In a grooving plane, this piece locks the cutting iron in a sloping mortise 16.4 mm wide, and must come loose with a mallet tap. From the point where the iron's face leaves the body's top, that face runs down at 49° to the horizontal; the mortise's front wall starts 28.6 mm ahead and runs down at 59°. The iron is 15.9 mm wide, but from about 65 mm down its blade is only 6.35 mm wide. The body's shaving outlet, 20 mm across and 40° askew, starts 98.5 mm down the iron on the fence side and leads away from the fence; the cut pushes on the iron with 150 N, and 40 a year are needed.

The two walls fix a 10° taper. At a friction coefficient of 0.2 a wedge holds up to about 22°, so it stays when tapped home.

Maple is tough under a mallet and grips steel and wood. It is routed from board with the grain along the wedge, 15.9 mm wide for a free fit, and oiled.

The tip reaches 100 mm down the iron and is scooped by the same 20 mm round, 40° askew, so the shaving passes from wedge to outlet without meeting a lip. The scoop ends in a 25° feather lying on the iron. The blade there is only 6.35 mm wide, so it supports just the middle of the feather; the corners on both sides hang free and can chip if knocked.

Above the body the head has a notch about 8 mm deep. A tap upwards under its overhang frees the wedge. The head's edges are eased by 0.7 mm.

CAD program (CadQuery, mm):

```python
"""Wedge, drawn lying on the iron's face.

x runs up the iron from where its face leaves the body's top, y away from the fence, and z square to the face.
BED_X, MORTISE_X and the other places in the body run from its toe and its top.
"""

from math import cos, radians, sin, tan
import cadquery as cq

STOCK_H = 78
STOCK_W = 54
BED_X, MORTISE_X, BED_ANGLE, IRON_TAPER, WEDGE_ANGLE = 152.5, 119, 50, 1, 10
IRON_T = 6
IRON_W, MORTISE_W = 15.9, 16.4  # the 5/8 in shank that all plow irons of a set share
SHAVING = 0.2
WEDGE_TIP, FEATHER = -100, 25  # the wedge's tip is scooped to a feather edge on the iron
THROAT_D, THROAT_SKEW = 20, 40  # scoop and throat lie askew, and roll the shaving out away from the fence
WEDGE_GRIP = 0.03  # driven home, the wedge is squeezed this much by the iron and by the mortise
WEDGE_SHOULDER, WEDGE_ARRIS = 14, 0.7
WEDGE_HEAD = [(17, 18.8, 8), (36, 18.8, 3.2), (38.5, 27, 2), (53, 29.5, 26), (72, 15, 16), (68, 0)]
SKATE_DROP = 20
SOLE_Z = -STOCK_H - SKATE_DROP


def along(x, angle, z):
    """The point at height z of a slope that leaves the body's top at x."""
    return x + z / tan(radians(angle)), z


FACE_ANGLE = BED_ANGLE - IRON_TAPER
BREAST_ANGLE = FACE_ANGLE + WEDGE_ANGLE
BED_SIN, BED_COS = sin(radians(BED_ANGLE)), cos(radians(BED_ANGLE))
BACK_X, BACK_Z = along(BED_X, BED_ANGLE, SOLE_Z - SHAVING - IRON_T * BED_COS)
EDGE_X = BACK_X - IRON_T * BED_SIN
FACE_X = EDGE_X + (SHAVING - SOLE_Z) / tan(radians(FACE_ANGLE))
WEDGE_T = (FACE_X - MORTISE_X) * sin(radians(BREAST_ANGLE)) / cos(radians(WEDGE_ANGLE)) + 2 * WEDGE_GRIP
WEDGE_SIDE = [(WEDGE_TIP, 0), *[(u, WEDGE_T + u * tan(radians(WEDGE_ANGLE))) for u in (WEDGE_TIP, WEDGE_SHOULDER)], *WEDGE_HEAD]
THROAT_H = THROAT_D / 2 * cos(radians(FEATHER))
THROAT_ENDS = WEDGE_TIP - 2 * THROAT_D, WEDGE_TIP - THROAT_D / 2 * sin(radians(FEATHER))


def throat():
    """The shaving's way out, as it lies on the iron's face."""
    slot = (
        cq.Workplane("XZ", origin=(0, -MORTISE_W / 2, 0))
        .center(sum(THROAT_ENDS) / 2, THROAT_H)
        .slot2D(THROAT_ENDS[1] - THROAT_ENDS[0] + THROAT_D, THROAT_D)
        .val()
    )
    skew = cq.Vector(sin(radians(THROAT_SKEW)), cos(radians(THROAT_SKEW)), 0)
    return cq.Solid.extrudeLinear(cq.Face.makeFromWires(slot), skew * STOCK_W)


wedge = cq.Workplane("XZ").polyline([c[:2] for c in WEDGE_SIDE]).close().extrude(IRON_W / 2, both=True)
for x, z, radius in WEDGE_HEAD[:-1]:
    wedge = wedge.edges("|Y").edges(cq.selectors.NearestToPointSelector((x, 0, z))).fillet(radius)

wedge = (
    wedge.faces("<Y or >Y")
    .edges()
    .filter(lambda e: e.Center().x > WEDGE_SHOULDER)
    .chamfer(WEDGE_ARRIS)
    .cut(throat())
)

result = wedge
```
